- One of two like rods that bolt a tall cabinet door; the second is turned over and points down.
- Datum: the middle of the rack that drives both, on the rod's centreline.
- Rack: M4 threads at 20 and 33.
- Stroke 17.7. Guide posts with necks 8 across and 2.96 long stand at mid-stroke of the points 270 and 810.
- Keepers at 270 and 810: upright plates, their faces 13.3 and 16 to one side of the centreline. When locked, the rod must lie behind each keeper's catch, which is open from 8 below the keeper's middle. When raised 17.7, it must clear an edge 10.2 above that middle.
- Each keeper resists with 73 N along the rod. The rod pushes as well as pulls.
- Lightly greased. 600 a year.

Pushing decides the thickness. The outer keeper's 73 N goes through 540 of free strip between guides. A strip 16 × 2.66 buckles at π² × 210,000 × 25.1 / 540² = 178 N; at 1.9 thick it would buckle at 65 N. So it is S235 sheet, 2.66 thick, which also leaves 0.3 of play in the guides' necks.

A tongue at each keeper reaches 19 from the centreline, 3 past the keeper's far face. It is 12 high: 1.5 clear of the mouth when raised, and 2 above the catch's foot when locked.

The slots are 8.3 × 29. The neck and the stroke need 25.7, so the rack's own stops act first, whichever way round the rod is fitted.

The outline is flat, so the laser cuts everything in one go. Zinc plating follows, as paint would scrape off in the guides.

The model, in build123d:

```python
"""Lock rod."""

import math
from functools import cache
from build123d import *

HEAVY_T = 2.66
CLEAR = {4: 4.5, 5: 5.5, 6: 6.6, 12: 14}


def row(count, pitch, middle=0):
    return [middle + (k - (count - 1) / 2) * pitch for k in range(count)]


def along_y(places):
    return [(0, y) for y in places]


LATCH_Z = row(4, 540)
HANDLE_TURN = 90
MODULE = 1.25
TEETH = 18
PITCH_R = MODULE * TEETH / 2
ROD_LIFT = math.radians(HANDLE_TURN) * PITCH_R
ROD_W = 16
ROD_START = 12
ROD_SLOT = 29
RACK_SCREW_Z = (20, 33)
TONGUE_L, TONGUE_H = 19, 12
GUIDE_NECK = 8
GUIDE_PLAY = 0.3


def prism(sketch, start, end, plane=Plane.XY, mode=Mode.ADD, taper=0):
    """Extrudes a sketch along the plane's normal, from start to end."""
    extrude(plane.offset(start) * sketch, abs(end - start), dir=plane.z_dir * math.copysign(1, end - start), taper=taper, mode=mode)


def bosses(d, start, end, at=((0, 0),), plane=Plane.XY, mode=Mode.ADD):
    with BuildSketch() as s:
        with Locations(*at):
            Circle(d / 2)
    prism(s.sketch, start, end, plane, mode)


def holes(*sizes, **words):
    bosses(*sizes, **words, mode=Mode.SUBTRACT)


def slots(length, width, start, end, at, angle=0, plane=Plane.XY):
    with BuildSketch() as s:
        with Locations(*at):
            SlotOverall(length, width, rotation=angle)
    prism(s.sketch, start, end, plane, Mode.SUBTRACT)


@cache
def make_lock_rod():  # its tongues drop behind the keepers
    with BuildPart() as p:
        latches = LATCH_Z[2:]
        end = latches[-1] + ROD_LIFT + 4
        with BuildSketch(Plane.XY.offset(-HEAVY_T / 2)) as s:
            with Locations((0, (ROD_START + end) / 2)):
                Rectangle(ROD_W, end - ROD_START)
            with Locations(*[(-TONGUE_L / 2, z) for z in latches]):
                Rectangle(TONGUE_L, TONGUE_H)
            fillet(s.vertices(), 2)
        extrude(amount=HEAVY_T)
        slots(ROD_SLOT, GUIDE_NECK + GUIDE_PLAY, -HEAVY_T, HEAVY_T, along_y(latches), 90)
        holes(CLEAR[4], -HEAVY_T, HEAVY_T, along_y(RACK_SCREW_Z))
    return p.part


result = make_lock_rod()
```
